The sliding tube of a table leg, 22 mm outside and 20 mm inside, needs a head that works its height lock. The head runs in an outer tube of 23.4 mm bore, and must be caught by a bead that narrows the bore to 22.3 mm. It carries a split ring, 22 mm high, whose two inner pads sit about 4.5 mm from the axis. The ring has a notch 180° wide and 2 mm deep in its top face, its middle a quarter turn from either pad.

Turning the head by about 75° should spread the ring by 0.4 mm a side, and the lock must not slip back by itself; the turn must end at 135°. It passes 2 N·m of twist and 250 N along the leg. Make it for 80,000 legs a year.

Two opposed lobes push both pads at once, so their forces cancel and the head stays centred. Each rises 1 mm in half a turn, from 4 to 5 mm radius: 0.42 mm in 75°, at a 4° slope that friction holds. The slim core keeps the twist low. It sees about 21 MPa at 2 N·m, which acetal bears, and acetal also slides well on the ring.

The flange is 22.9 mm across. It clears the bore by 0.25 mm a side and overlaps the bead by 0.3 mm. Flange and cap leave a 22.3 mm groove for the ring, and a 45° tab under the cap runs in the notch and ends the turn.

An 18 mm shank is pressed 0.06 mm tight into the sliding tube, with four dishes for punched dimples, about 50 N each. Shank and core are hollow for even cooling. The mould parts along the axis.

CAD program (FreeCAD, mm):

```python
"""Lock plug."""

from math import cos, radians, sin, tan

import FreeCAD as App
import Part
from FreeCAD import Vector

DRAFT = 0.5
UPPER_D = 25
LOWER_D = 22
UPPER_WALL = 0.8
LOWER_WALL = 1
SHANK_L = 18
SHANK_GRIP = 0.06
LEAD_IN = 0.8
UPPER_BORE, LOWER_BORE = UPPER_D - 2 * UPPER_WALL, LOWER_D - 2 * LOWER_WALL
STAKE = (6, 0.75)
STAKE_ROW = (6, 13)
CAM_D = 8
CAM_RISE = 1
CAM_BORE = 4
PLUG_BORE, PLUG_FLANGE, PLUG_CAP, PLUG_PLAY, TAB_ANGLE, TAB_H = 14.4, 3, 2, 0.5, 45, 2
RING_H = 22
RING_PLAY = 0.3


def drafted(height):
    """What the mould's draft takes off a radius over this height."""
    return height * tan(radians(DRAFT))


def polar(radius, angle):
    return Vector(radius * cos(radians(angle)), radius * sin(radians(angle)), 0)


def dimples(face_d, size, heights, *turns):
    """The dishes that a ball-nosed punch leaves in a round face."""
    width, depth = size
    ball_r = (width**2 / 4 + depth**2) / (2 * depth)
    centres = [
        polar(face_d / 2 - depth + ball_r, turn) + Vector(0, 0, z) for z in heights for turn in turns
    ]
    return [Part.makeSphere(ball_r, centre) for centre in centres]


def tab_sector(radius, angle):
    """The plug's tab, a sector that reaches TAB_H above and below the cap's underside."""
    sector = Part.makeCylinder(radius, 2 * TAB_H, Vector(0, 0, -TAB_H), Vector(0, 0, 1), angle)
    return sector.rotated(Vector(0, 0, 0), Vector(0, 0, 1), 180 - angle / 2)


def cam():
    """The section of the two lobes, whose steps lie along x."""
    lobe = [polar(CAM_D / 2 + CAM_RISE * turn / 180, -turn) for turn in range(0, 181, 10)]
    opposite = [Vector(-p.x, -p.y, 0) for p in lobe]
    curve, opposite_curve = Part.BSplineCurve(), Part.BSplineCurve()
    curve.interpolate(lobe)
    opposite_curve.interpolate(opposite)
    return Part.Face(
        Part.Wire(
            [
                curve.toShape(),
                Part.makeLine(lobe[-1], opposite[0]),
                opposite_curve.toShape(),
                Part.makeLine(opposite[-1], lobe[0]),
            ]
        )
    )


flange_r, groove = (UPPER_BORE - PLUG_PLAY) / 2, RING_H + RING_PLAY
head = PLUG_FLANGE + groove + PLUG_CAP

part = Part.makeCylinder(flange_r, head).fuse(
    Part.makeCylinder((LOWER_BORE + SHANK_GRIP) / 2, SHANK_L, Vector(0, 0, -SHANK_L))
)
ends = [e for e in part.Edges if not -SHANK_L + LEAD_IN < e.CenterOfMass.z < head - LEAD_IN]
part = part.makeChamfer(LEAD_IN, ends)

# groove and end face, drafted from the parting
reach = UPPER_D / 2
for bottom in (PLUG_FLANGE, head):
    top = bottom + groove
    section = Part.makePolygon(
        [
            Vector(-reach, -reach, bottom - drafted(reach)),
            Vector(-reach, 0, bottom),
            Vector(-reach, reach, bottom - drafted(reach)),
            Vector(-reach, reach, top + drafted(reach)),
            Vector(-reach, 0, top),
            Vector(-reach, -reach, top + drafted(reach)),
            Vector(-reach, -reach, bottom - drafted(reach)),
        ]
    )
    part = part.cut(Part.Face(section).extrude(Vector(UPPER_D, 0, 0)))

tab = tab_sector(flange_r - 2 * RING_PLAY, TAB_ANGLE).translated(Vector(0, 0, PLUG_FLANGE + groove))
part = part.fuse(tab).fuse(cam().extrude(Vector(0, 0, head - LEAD_IN)))

part = part.cut(Part.makeCone(CAM_BORE / 2, CAM_BORE / 2 - drafted(head), head - PLUG_FLANGE))
part = part.cut(
    Part.makeCone(PLUG_BORE / 2, PLUG_BORE / 2 - drafted(SHANK_L), SHANK_L, Vector(0, 0, -SHANK_L))
)
for dimple in dimples(LOWER_BORE, STAKE, [-at for at in STAKE_ROW], 90, 270):
    part = part.cut(dimple)

result = part.removeSplitter()
Part.show(result)
```
